Linking a lathe's drawbar to the plunger of its chuck, this screw transmits 29 kN of pull and 32 kN of push on every cycle, and 1,500 are made yearly. Taking the underside of its head as datum, the plunger offers a pocket 36 mm across and 20 long in front, with a 20 mm hole beyond it for a 14 mm hex key, and behind the datum lies a retaining bush of 27.2 mm bore, 38 long. The drawbar has an M20 x 2.5 hole 45 mm deep and is cut to length, but its end must stay at least 15 mm behind the bush; the joint is tightened through the key to 150 Nm and must not work loose.

The load reverses each cycle, so the joint needs preload and a tough steel: 42CrMo4, turned from bar, socket broached, quenched and tempered, blackened.

The 27 mm shank ends in a shoulder 59 mm behind the head, 21 mm clear of the bush. It is tightened on the drawbar's end. At 150 Nm the clamp force is about 150/(0.2 x 0.020) = 37.5 kN, above the 29 kN pull, so the joint stays closed. The weakest section is the 16.4 mm thread relief, at 37,500/211 = 178 N/mm².

The threaded end is 41 mm long, including the 5 mm relief, and stops short of the hole's bottom. A 2 mm chamfer helps it find the drawbar out of sight.

The head is 35 mm across and 19.5 long, which leaves 0.5 mm float. Its 14 mm socket is 10 deep, with the pilot drilled to 13 for broaching chips.

The part in CadQuery (millimetres):

```python
"""Draw screw."""

from math import cos, radians, tan
import cadquery as cq

PLAY = 0.04  # sliding fits, and room for hex keys
GAP = 0.5  # faces that only clear each other
EDGE = 0.5  # small chamfers
LEAD_IN = 1  # chamfers at seats and fine threads
POINT = 140  # drill points
BUSH_L = 28
POCKET_L = 48
HEAD_D, HEAD_H, SHANK_D = 35, POCKET_L - BUSH_L - GAP, 27
DRAW_THREAD, DRAW_THREAD_L, DRAW_L = 20, 41, 100  # M20 x 2.5 into the drawbar
DRAW_NECK_D, DRAW_NECK_L = 16.4, 5
CENTRE_L = 3.5  # 60 deg centre hole
DRAW_KEY, DRAW_KEY_L, DRAW_PILOT_L = 14, 10, 13


def drilling(d, depth):
    """A drilled hole with its point, down from the origin."""
    return (
        cq.Workplane("XZ")
        .polyline([(0, 0), (0, -depth - d / 2 / tan(radians(POINT / 2))), (d / 2, -depth), (d / 2, 0)])
        .close()
        .revolve(360, (0, 0), (0, 1))
    )


shoulder = DRAW_THREAD_L - DRAW_L  # is tightened against the drawbar's end
screw = (
    cq.Workplane("XY")
    .circle(HEAD_D / 2).extrude(HEAD_H)
    .edges("%CIRCLE").chamfer(EDGE)
    .faces("<Z").workplane().circle(SHANK_D / 2).extrude(-shoulder)
    .faces("<Z").workplane().circle(DRAW_NECK_D / 2).extrude(DRAW_NECK_L)
    .faces("<Z").workplane().circle(DRAW_THREAD / 2).extrude(DRAW_THREAD_L - DRAW_NECK_L)
    .faces("<Z").edges().chamfer(2 * LEAD_IN)
)

centre = cq.Solid.makeCone(CENTRE_L * tan(radians(30)), 0, CENTRE_L, pnt=cq.Vector(0, 0, -DRAW_L))
key = (
    cq.Workplane("XY", origin=(0, 0, HEAD_H))
    .polygon(6, (DRAW_KEY + 2 * PLAY) / cos(radians(30)))
    .extrude(-DRAW_KEY_L)
)

result = (
    screw
    .cut(cq.Workplane(obj=centre))
    .cut(drilling(DRAW_KEY, DRAW_PILOT_L).translate((0, 0, HEAD_H)))
    .cut(key)
)
```
